- Sits between the fixed barrel of a small valve and the spring that pulls its rotating plug into the seat. It must turn with the plug, so that the nut below isn't dragged round and loosened.
- Datum: the barrel's lower face, polypropylene, a flat ring from 11.4 to 14.6 mm across.
- The plug's tail passes through: 10 mm across, threaded from 1.5 mm below the datum, with a flat 4.2 mm from its axis.
- Underneath bears a rubber O-ring, 10 × 3, with 34 N. The rim of the nut's cup, 18 to 21 mm across, also lands there during adjustment.
- No grease; room temperature.
- Quantity: 10,000 a year.

The upper face slides on polypropylene without grease, so the washer is HDPE, which has low friction. It is injection moulded, with a pin in the core that forms the hole.

The hole is D-shaped to key on the tail's flat, with 0.15 mm of play all round. The washer therefore slides freely along the tail but turns with it.

It is 21 mm across, so the whole rim of the nut's cup can land on it. It is 2.5 mm thick and carries the cup's rim, which lands outside the barrel's narrow ring. The outside has 1° of draft and is widest at the lower face, where the mould parts.

The model, in build123d:

```python
"""Washer. Its lower face lies at z = 0; its upper face, at z = 2.5, meets the datum, the barrel's lower face."""

from math import radians, tan
from build123d import *

DRAFT = 1
TAIL_D = 10
TAIL_FLAT = 4.2
WASHER_D, WASHER_T, WASHER_PLAY = 21, 2.5, 0.15
UP = (Align.CENTER, Align.CENTER, Align.MIN)


def lean(height, angle=DRAFT):
    return height * tan(radians(angle))


with BuildPart() as washer:
    with BuildSketch() as hole:
        Circle(TAIL_D / 2 + WASHER_PLAY)
        split(bisect_by=Plane.ZX.offset(TAIL_FLAT + WASHER_PLAY), keep=Keep.BOTTOM)
    Cone(WASHER_D / 2, WASHER_D / 2 - lean(WASHER_T), WASHER_T, align=UP)
    extrude(hole.sketch, WASHER_T, mode=Mode.SUBTRACT)

result = washer.part
```
